An obstacle radar looks forward from under a drone's nose. Design what holds it. Measure from the point midway between two screw bosses, on the underside of the plastic nose.

- The bosses lie 24 mm to either side and take 4.2 mm thread-forming screws from below.
- The radar weighs 150 g and is 94 mm wide, 86 mm high and 22 mm thick. Its centre is 52 mm forward and 13 mm below.
- It has two M3 threads in each side, 52 mm forward, 9 and 22 mm below.
- The nose has an opening for the radar that begins 38 mm forward.
- Behind the opening the underside is flat for 47 mm to either side and as far as 91 mm back, where the nose ends. Beyond the 47 mm it slopes down by 4 mm within 8 mm.
- The radar's front must stay uncovered, and its aim must not shift with vibration or a 5 g landing.
- Rain and grit from below. 1,000 a year.

The radar is held by its sides and the nose offers a flat floor, so the natural form is a channel: a web against the floor and two walls that reach forward along the radar's flanks. One blank of 2 mm 5052-H32, cut by laser and bent twice, gives that without a tool.

The web is 88 mm long and 98 mm wide over the walls. It ends 34 mm forward, just before the opening. Its rounded bends clear the slopes beside the flat floor by 0.6 mm. Most of it lies behind the screws, so the floor supports it when the radar nods.

The walls hang 28 mm below the floor, and 32 mm at the radar. That depth keeps the aim: 150 g at 5 g and 52 mm is only 0.4 N m, which two walls on edge carry with hardly any movement. In front they run on as two arms to the radar's threads, with their tops 5 mm below the floor.

Two M3 screws on each side fix the angle, so it does not rest on friction at a single screw. Nothing crosses the radar's face.

CAD program (build123d, mm):

```python
"""Radar bracket. x points forward, y to the left and z up; the point midway between the bosses, on the nose's underside, is (426, 0, 372)."""

import math
from build123d import *

SIDES = (-1, 1)
CLEAR = {2.5: 2.9, 3: 3.4, 4: 4.5, 5: 5.5, 6: 6.6, 8: 9}
SHEET = 2
SHEET_BEND = 2.5
RADAR, RADAR_AT, RADAR_SCREWS, RADAR_FIX = (22, 94, 86), (478, 359), (350, 363), (426, 24)
NOSE_LOWER = [(47, (300, 475), (320, 372), (467, 372), (503, 426), (520.5, 444), (522.5, 475)),
              (55, (300, 475), (320, 368), (472, 368), (513, 430), (520.5, 446), (522.5, 475)),
              (64, (300, 475), (320, 368), (473, 368), (514, 432), (521, 450), (522.5, 475)),
              (86, (300, 475), (320, 379), (468, 379), (493, 432), (504, 461), (505, 475)),
              (172, (300, 475), (320, 404), (441, 404), (453, 436), (461, 461), (462, 475)),
              (208.5, (300, 475), (320, 410), (429, 408), (443, 438), (452, 461), (453, 475))]


def corner(before, at, after, r):
    """Where an arc of radius r leaves the line into a corner, its middle, and where it joins the line out of it."""
    a, b = (before - at).normalized(), (after - at).normalized()
    half = math.radians(a.get_angle(b)) / 2
    return at + a * (r / math.tan(half)), at + (a + b).normalized() * (r / math.sin(half) - r), at + b * (r / math.tan(half))


def rounded(points, closed=True):
    """A wire through corners (x, y) or (x, y, radius)."""
    spots = [Vector(p[0], p[1]) for p in points]
    turns = [corner(spots[k - 1], spots[k], spots[(k + 1) % len(spots)], p[2]) if len(p) > 2 else (spots[k],) for k, p in enumerate(points)]
    edges = []
    for k, turn in enumerate(turns):
        if len(turn) > 1:
            edges.append(Edge.make_three_point_arc(*turn))
        if (closed or k + 1 < len(turns)) and (turns[(k + 1) % len(turns)][0] - turn[-1]).length > 1e-6:
            edges.append(Edge.make_line(turn[-1], turns[(k + 1) % len(turns)][0]))
    return Wire(edges)


def prism(points, plane, start, end, mode=Mode.ADD):
    """Extrudes an outline, drawn on a plane, between two heights over that plane."""
    return extrude(plane.offset(start) * Face(rounded(points)), end - start, dir=plane.z_dir, mode=mode)


def slope(angle):
    return math.tan(math.radians(angle))


def holes(places, d, depth, lead=0.0, point=0):
    """Holes that go down from each place, with a lead-in, and with the drill's point if they are blind."""
    tip = d / 2 / slope(point / 2) if point else 0
    mouth = [(d / 2 + lead, 0), (d / 2, -lead)] if lead else [(d / 2, 0)]
    hole = Solid.revolve(Plane.XZ * Face(rounded([(0, 0), *mouth, (d / 2, -depth), (0, -depth - tip)])), 360, Axis.Z)
    return add([place * hole for place in places], mode=Mode.SUBTRACT)


def facing(point, way):
    """A place at a point, with its z along a direction."""
    return Plane(point, z_dir=way).location


ALONG_Y = Plane((0, 0, 0), x_dir=(1, 0, 0), z_dir=(0, -1, 0))  # outlines of (x, z), heights toward -y
ALONG_X = Plane.YZ  # outlines of (y, z), heights toward +x


def bent(corners, plane, start, end, sheet=SHEET, radius=SHEET_BEND):
    """A strip of sheet, from the corners of its middle line."""
    middle = rounded([(*p, radius + sheet / 2) if 0 < k < len(corners) - 1 else p for k, p in enumerate(corners)], False)
    first = Vector(corners[1]) - Vector(corners[0])
    across = Vector(-first.Y, first.X).normalized() * (sheet / 2)
    section = Face(Wire.make_polygon([Vector(corners[0]) + across * i + Vector(0, 0, z) for i, z in ((-1, start), (1, start), (1, end), (-1, end))]))
    return plane * Solid.sweep(section, middle)


CHIN_FLOOR = NOSE_LOWER[0][2][1]
RADAR_WEB, RADAR_WALL = (372, 460), [(372, 344), (470, 344), (474, 340), (486, 340), (486, 367)]

y, z = (RADAR[1] + SHEET) / 2, CHIN_FLOOR - SHEET / 2
with BuildPart() as bracket:
    add(bent([(-y, z - 12), (-y, z), (y, z), (y, z - 12)], ALONG_X, *RADAR_WEB))
    for k in SIDES:
        prism([*RADAR_WALL, (RADAR_WEB[1], RADAR_WALL[-1][1]), (RADAR_WEB[1], z - 10), (RADAR_WEB[0], z - 10)], ALONG_Y, k * y - SHEET / 2, k * y + SHEET / 2)
    holes([facing((RADAR_AT[0], 60, h), (0, 1, 0)) for h in RADAR_SCREWS], CLEAR[3], 120)
    holes([Pos(RADAR_FIX[0], k * RADAR_FIX[1], z + SHEET) for k in SIDES], CLEAR[4], 2 * SHEET)

result = bracket.part
```
